A button box has to stand in front of a frame beam, tilted 45 degrees toward a standing pupil. The box is 200 × 200 × 80 mm, weighs about 1 kg, and has four M5 holes on a 90 mm square in its back. Taking the centre of the slot in the beam's vertical front face as datum, the middle of the box's back lies 99 mm forward and 62 mm up. The beam is 50 mm high, and its 10 mm slot accepts M6 hammer nuts. A hand may press down with 150 N on the box's front edge, 227 mm forward of the beam, and the nuts behind the box must be reachable with a spanner. One is made a year, for indoor use.

For one piece a year I bend it from a single sheet: 5 mm 5052 aluminium, 120 mm wide, with two bends and no welding.

A flange stands on the beam's face from 20 mm below the slot to 118 mm above it. A short shelf runs 44 mm forward from its top, and from there a 140 mm slope goes down at 45 degrees behind the box. The shelf holds the slope away from the flange, so the upper nuts have more than 50 mm of space for a spanner. The slope is bent first.

The worst section is the flange at its two M6 holes, 80 mm apart. The hand gives 150 N × 224 mm = 34 N m and the box about 1 N m more. Over 106.8 × 5 mm that is about 78 MPa, against a yield near 190 MPa. The 20 mm of flange below the screws gives them their lever against the beam.

The part in OpenSCAD (millimetres):

```openscad
// Panel bracket.

$fn = 96;

// ISO 273 medium
CLEAR_M5 = 5.5;
CLEAR_M6 = 6.6;

PROFILE = 50;
CONVEYOR_W = 100;
SIDE = CONVEYOR_W / 2;
PANEL_BEAM_TOP = 412;
BOX_DEEP = 80;
BOX_AT = [571, -256, 506];  // the middle of its face
BOX_TILT = 45;
BOX_BOLT = 45;
MOUNT_W = 120;
MOUNT_T = 5;
MOUNT_R = 6.5;
MOUNT_SHELF = 78;
MOUNT_END = 62;
MOUNT_DOWN = 20;
MOUNT_SCREW_X = 40;
eps = 0.01;

MOUNT_AT = [BOX_AT.x, -SIDE - PROFILE, PANEL_BEAM_TOP - PROFILE / 2];  // on the panel beam's front slot

function on_box_back(up) =
    BOX_AT - MOUNT_AT
    + up * [0, cos(BOX_TILT), sin(BOX_TILT)]
    - BOX_DEEP * [0, -sin(BOX_TILT), cos(BOX_TILT)];

shelf = on_box_back(MOUNT_SHELF);
end = on_box_back(-MOUNT_END);

// y and z, from the foot up and over to the box
MOUNT_LINE = [
    [0, -MOUNT_DOWN],
    [0, shelf.z],
    [shelf.y, shelf.z],
    [end.y, end.z]
];

function heading(a, b) = atan2(b.y - a.y, b.x - a.x);
function left(angle) = [-sin(angle), cos(angle)];

// One skin of a bent sheet, inset to the left of a line that turns left.
// bend is the outer radius of the bends.
function skin(line, inset, bend) =
    let (
        last = len(line) - 1,
        ways = [for (i = [0 : last - 1]) heading(line[i], line[i + 1])]
    )
    [
        line[0] + inset * left(ways[0]),
        for (i = [1 : last - 1])
            let (
                before = ways[i - 1],
                turn = (ways[i] - before + 360) % 360,
                centre = line[i] + (left(before) + left(ways[i])) * bend / (1 + cos(turn)),
                steps = max(1, round($fn * turn / 360))
            )
            for (k = [0 : steps])
                centre - (bend - inset) * left(before + turn * k / steps),
        line[last] + inset * left(ways[last - 1])
    ];

function reversed(points) = [for (i = [len(points) - 1 : -1 : 0]) points[i]];

// The section of a bent sheet that lies to the left of a line.
module folded(line, thickness, radius) {
    bend = radius + thickness;
    polygon(concat(skin(line, 0, bend), reversed(skin(line, thickness, bend))));
}

// A cutter down from z = 0.
module hole(d, depth) {
    translate([0, 0, -depth - eps])
        cylinder(d = d, h = depth + 2 * eps);
}

difference() {
    rotate([90, 0, 90])
        linear_extrude(MOUNT_W, center = true)
            folded(MOUNT_LINE, MOUNT_T, MOUNT_R);

    // screws to the panel beam
    for (a = [-1, 1])
        translate([a * MOUNT_SCREW_X, 0, 0])
            rotate([-90, 0, 0])
                hole(CLEAR_M6, MOUNT_T);

    // bolts to the back of the box
    for (x = [-BOX_BOLT, BOX_BOLT], up = [-BOX_BOLT, BOX_BOLT])
        translate(on_box_back(up) + [x, 0, 0])
            rotate([BOX_TILT, 0, 0])
                hole(CLEAR_M5, MOUNT_T);
}
```
